Design the cap that a baby presses to work one sound contact on the belly of a toy.

The datum is the middle of its window, on the front face of the circuit board behind. The window is egg-shaped: circles of 7.6 and 8.8 mm radius with centres 16 mm apart, joined by tangents. A sleeve of that shape guides the cap and widens inward by 0.6° a side. It starts 4 mm above the board and ends in a gently curved panel about 18 mm above it. The cap should stand a little proud of the panel and follow its curve.

In the middle a rubber dome waits with its top 5.5 mm above the board. It needs 1 mm of travel and 0.65 N, and is damaged if crushed, so stop the cap after 1.5 mm. The dome's mat is 10.8 mm wide and 1 mm thick, and crosses the window's length at about 77°.

The cap must never come out, even after a drop from 850 mm. 100,000 a year.

The cap has to slide freely, stay in for good and spare the dome. It is a hollow ABS moulding with 1.5 mm walls, 0.3 mm smaller than the window all round.

A flange 1.3 mm wide and 1.5 mm thick runs round its inner end and catches behind the sleeve. The cap therefore goes in from behind and cannot leave by the front. The flange also hides the gate.

A cross-shaped stem, 4.4 mm across, reaches the dome. Its arms avoid the thick lump of a solid stem. They are only 0.65 mm thick at the tip, because 0.6° of draft a side over 12 mm adds 0.25 mm. That makes 0.9 mm where they meet the top, the usual 60% of its wall. Arms of 1.1 mm would come to 1.35 mm there, or 90%, and sink the show face.

Four studs, 1 mm high, stand under the two ends of the flange, outside the mat. They meet the board after 1.5 mm, so a hard push goes into the board and not into the dome.

The top follows the belly's curve, 1.3 mm proud of the panel, with a 1.6 mm rounded edge.

The part in build123d (millimetres):

```python
"""Yellow button.

Z = 0 is the underside of the flange, 2.5 mm in front of the board; Z points to the front, and X to the window's larger end.
BUTTON_PROUD counts from the belly's plain skin, which lies 0.9 mm under the panel.
"""

import math
from bisect import bisect
from functools import cache
from itertools import accumulate
from build123d import *

CAP_WALL = 1.5
DRAFT, FINE, SKIN_DRAFT = 1, 0.6, 1.5  # degrees: walls; ribs and bores; outer skin
GAP = 0.3
PAST, TALL = 5, 45  # how far forms run past the parting, and past every skin
PRESS = 1.5
DOME_H = 5.5
STOP_D, STOP_H = 2.2, 1  # the caps land on the board with these, beside the mats
STEM_W, STEM_T = 4.4, 0.65  # at the tip; the draft brings the arms to 0.9 under the top, 60% of its wall
FLANGE_W, FLANGE_T = 1.2, 1.5  # of all buttons
BELLY_BOARD_Z = 4
BODY = [(0, 64), (20, 62.3), (39, 58), (53.5, 50.2), (65.5, 37.5), (72, 24), (75.5, 6), (75.5, -13), (73.5, -34), (69.5, -53), (62.5, -68.5), (51, -80), (35, -86.8), (18, -90), (0, -91)]
BODY_MID, BODY_DEPTH, BODY_FULL = -12, 23, 3.7
BUTTON_R, BUTTON_L, BUTTON_PROUD, BUTTON_EDGE = (7.6, 8.8), 16, 2.2, 1.6
BUTTON_AT = {"upper": ((53.9, -2), -2.5), "lower": ((47.5, -24.5), -29)}


def tan(degrees):
    return math.tan(math.radians(degrees))


def polar(r, degrees, about=(0, 0)):
    return (about[0] + r * math.cos(math.radians(degrees)), about[1] + r * math.sin(math.radians(degrees)))


def outline(steps, radius=0):
    """A closed outline: a point is reached by a line, a pair (via, to) by an arc. One radius for all corners, or one for each."""
    ends = [s[1] if isinstance(s[0], tuple) else s for s in steps]
    with BuildSketch() as sketch:
        with BuildLine():
            for start, step, end in zip(ends, steps[1:] + steps[:1], ends[1:] + ends[:1]):
                if isinstance(step[0], tuple):
                    ThreePointArc(start, *step)
                elif start != end:
                    Line(start, end)
        make_face()
        for corner, r in zip(ends, radius if isinstance(radius, list) else [radius] * len(ends)):
            if r:
                fillet(sketch.vertices().sort_by_distance(corner)[0], r)
    return sketch.face() if sketch.face().normal_at().Z > 0 else -sketch.face()


def oblong(length, width, radius=0, at=(0, 0), angle=0):
    """A rectangle; with half its width as the radius, a slot."""
    with BuildSketch() as sketch:
        with Locations(at):
            if radius >= width / 2:
                SlotOverall(length, width, rotation=angle)
            elif radius:
                RectangleRounded(length, width, radius, rotation=angle)
            else:
                Rectangle(length, width, rotation=angle)
    return sketch.face()


def grown(face, by):
    return Face(face.outer_wire().offset_2d(by, Kind.INTERSECTION)) if by else face


def tapered(face, z0, z1, draft=FINE, grow=0):
    """The outline, grown by grow, from z0 to z1. It narrows toward z1 by the draft, or widens if that is negative."""
    if draft < 0:
        return tapered(face, z1, z0, -draft, grow - abs(z1 - z0) * tan(draft))
    start = Pos(Z=z0) * grown(face, grow)
    with BuildPart() as prism:
        extrude(start if start.normal_at().Z * (z1 - z0) > 0 else -start, abs(z1 - z0), taper=draft)
    return prism.part


def post(d, z0, z1, draft=FINE, at=(0, 0)):
    """A round post or pin of diameter d at z0. It narrows toward z1 by the draft, or widens if that is negative."""
    base, length = Plane((*at, z0), x_dir=(0, 1, 0), z_dir=(0, 0, z1 - z0)), abs(z1 - z0)
    return Solid.make_cone(d / 2, d / 2 - length * tan(draft), length, base) if draft else Solid.make_cylinder(d / 2, length, base)


def contour(half, grow=0, size=1, mid=0, z=0, start=0):
    """A smooth symmetric outline through its right half, moved out by grow and then scaled about (0, mid)."""
    ring = [Vector(p) for p in half] + [Vector(-x, y) for x, y in half[-2:0:-1]]
    ring, points = ring[start:] + ring[:start], []
    for a, p, b in zip(ring[-1:] + ring, ring, ring[1:] + ring[:1]):
        along = ((p - a).normalized() * (b - p).length + (b - p).normalized() * (p - a).length).normalized()
        points.append(((p.X - along.Y * grow) * size, mid + (p.Y + along.X * grow - mid) * size, z))
    run = [0, *accumulate((b - a).length for a, b in zip(ring, ring[1:] + ring[:1]))]
    return Face(Wire([Edge.make_spline(points, periodic=True, parameters=run)]))


def pillow(half, mid, depth, full, grow=0, start=0):
    """A cushion on that outline: contours at even steps up a superellipse, lofted."""
    reach, fine = (max(x for x, y in half) + (half[0][1] - half[-1][1]) / 2) / 2, [(1, -PAST)]
    for k in range(800):
        size = (1 + tan(k / 10) ** full) ** (-1 / full)
        fine.append((size, (depth + grow) * tan(k / 10) * size))
    fine = [(size * (1 - z * tan(SKIN_DRAFT) / reach), z) for size, z in fine]
    run = [0, *accumulate(math.hypot((a[0] - b[0]) * reach, a[1] - b[1]) for a, b in zip(fine, fine[1:]))]
    sections = []
    for step in range(22):
        i = bisect(run, s := run[-1] * step / 21.01) - 1
        size, z = (u + (v - u) * (s - run[i]) / (run[i + 1] - run[i]) for u, v in zip(fine[i], fine[i + 1]))
        sections.append(contour(half, grow, size, mid, z, start))
    with BuildPart() as part:
        loft(sections)
    return part.part


def rim(part, flat):
    """The edges where a prism's sides meet the skin that cuts it off; flat is the height of its other end."""
    sides = [f for f in part.faces() if f.geom_type in (GeomType.PLANE, GeomType.CYLINDER, GeomType.CONE) and abs(f.normal_at().Z) < 0.1]
    return list({e for f in sides for e in f.edges() if abs((e @ 0.5).Z - flat) > 0.5 and abs((e % 0.5).Z) < 0.99})


def stem(z0, z1, at=(0, 0), rocker=0, width=STEM_W):
    """The cross-shaped stem that presses a dome. The arm along Y stands back by rocker, which is 0 here."""
    with BuildPart() as cross:
        for angle, back in ((0, 0), (90, rocker)):
            add(tapered(oblong(width, STEM_T, at=at, angle=angle), z0 + back, z1, -FINE))
    return cross.part


def stops(places):
    """The studs under a cap's flange that end its travel."""
    return [post(STOP_D, 0, -STOP_H, DRAFT, p) for p in places]


BUTTONS = {(side, row): Pos(side * x, y) * Rot(Z=angle if side > 0 else 180 - angle) for side in (-1, 1) for row, ((x, y), angle) in BUTTON_AT.items()}
BUTTON_BACK = BELLY_BOARD_Z + PRESS + STOP_H


@cache
def trunk(grow=0):
    return pillow(BODY, BODY_MID, BODY_DEPTH, BODY_FULL, grow)


def button_outline():
    (a, b), x = BUTTON_R, BUTTON_L / 2
    turn = 90 + math.degrees(math.asin((b - a) / BUTTON_L))
    return outline([polar(a, turn, (-x, 0)), ((-x - a, 0), polar(a, -turn, (-x, 0))), polar(b, -turn, (x, 0)), ((x + b, 0), polar(b, turn, (x, 0)))])


def button_prism(z0, grow, z1=TALL):
    """A drafted prism on a button's window, which has its size at the body's face."""
    return tapered(button_outline(), z0, z1, FINE, grow + (BODY_DEPTH - z0) * tan(FINE))


def button_cap(side, row, inset):
    with BuildPart() as cap:
        add(Pos(Z=-BUTTON_BACK) * button_prism(BUTTON_BACK, -GAP - inset))
        add((BUTTONS[side, row] * Pos(Z=BUTTON_BACK)).inverse() * trunk(BUTTON_PROUD - inset), mode=Mode.INTERSECT)
        if inset < CAP_WALL:
            fillet(rim(cap.part, 0), BUTTON_EDGE - inset)
    return cap.part


side = -1
row = "upper"

with BuildPart() as hollow:
    add(button_cap(side, row, CAP_WALL))
    add(stem(DOME_H - PRESS - STOP_H, TALL), mode=Mode.SUBTRACT)
with BuildPart() as button:
    add(button_cap(side, row, 0))
    add(tapered(button_outline(), 0, FLANGE_T, 0, FLANGE_W))
    add(hollow.part, mode=Mode.SUBTRACT)
    add(stops([polar(r - 0.2, turn + a, (x, 0)) for r, x, turn in zip(BUTTON_R, (-BUTTON_L / 2, BUTTON_L / 2), (180, 0)) for a in (-50, 50)]))

result = button.part
```
